Design a support for the hoses inside the head of a fuel tester. Gas, water and waste hoses of 6 mm outside diameter run upright there, and must be held with cable ties.

- Neighbours: two upright steel cheeks, with inner faces 230 mm apart. The support is carried by these alone.
- Datum: y from the middle between the cheeks, operator's left positive; z from the main tie level; x = 0 at the cheeks' rear edges.
- Tie points at z 0: y -92, -32, 0, 32 and 92. The hose at y -32 is tied again at z -60.
- Hoses pass in front of the support or behind it, within 9 mm of x = 0.
- Room: other hoses cross at y ±65, with their tops at z -17.
- Load: the hoses' own weight and the pull of the ties.
- Humidity up to 85%, with possible water drips.
- Quantity: 200 a year.

Six tie points lie in nearly one plane between two walls, so one flat strip can serve them all. It is cut from 1.5 mm DC01 by laser, bent at both ends, welded in and powder coated against drips.

The strip is 230 mm long, to fit between the cheeks, and 16 mm high. That keeps its lower edge at z -8, clear of the hoses that cross at y ±65. Each end is folded forward by 18 mm, which gives the weld a flat face on the cheek instead of a sheet edge.

The hose at y -32 needs a second tie 60 mm lower. A tongue, also 16 mm wide, reaches down there from the same blank.

Each tie point is a pair of slots, 2 mm wide and 5 mm high, at 8 mm pitch. The metal left between them is 6 mm wide, the same as the hose, so the tie draws the hose flat against the bar.

The model, in CadQuery:

```python
"""Hose bar. Spans the cheeks; gas, water and waste hoses are tied to it through its slots.

x points to the rear; the cheeks' rear edges, the brief's x = 0, lie at x = 21 here.
"""

import cadquery as cq

SHEET = 1.0
BASE_SHEET = 1.5
X_STEP = 20
HALF_MID = 116
FLANGE = 18
WATER_Y = 32
BAR_H = 16
BAR_SUPPLY_Y = 92
BAR_TONGUE = 60
BAR_CORNER = 3
TIE_SLOT, TIE_SLOT_R, TIE_SLOT_PITCH = (2, 5), 0.8, 8


def windows(centres, w, h, r):
    """Rounded rectangles on the bar's back face, as deep as the sheet."""
    window = cq.Sketch().rect(w, h).vertices().fillet(r).reset()
    return cq.Workplane("YZ", origin=(X_STEP, 0, 0)).pushPoints(centres).placeSketch(window).extrude(-BASE_SHEET)


t, y = BASE_SHEET, HALF_MID - SHEET
ties = [(across, 0) for across in (-BAR_SUPPLY_Y, -WATER_Y, 0, WATER_Y, BAR_SUPPLY_Y)] + [(-WATER_Y, -BAR_TONGUE)]

# Bent sheet: inner bend radius t, outer 2 * t
bar = (
    cq.Workplane("XY")
    .polyline([
        (X_STEP - FLANGE, -y), (X_STEP, -y), (X_STEP, y), (X_STEP - FLANGE, y),
        (X_STEP - FLANGE, y - t), (X_STEP - t, y - t), (X_STEP - t, t - y), (X_STEP - FLANGE, t - y),
    ])
    .close()
    .extrude(BAR_H / 2, both=True)
    .edges("|Z").edges(">>X[-2]").fillet(t)
    .edges("|Z").edges(">X").fillet(2 * t)
)

tongue = windows([(-WATER_Y, -BAR_TONGUE / 2)], BAR_H, BAR_TONGUE + 2 * TIE_SLOT[1], BAR_CORNER)
slots = windows([(across + s * TIE_SLOT_PITCH / 2, z) for across, z in ties for s in (-1, 1)], *TIE_SLOT, TIE_SLOT_R)

result = bar.union(tongue).cut(slots)
```
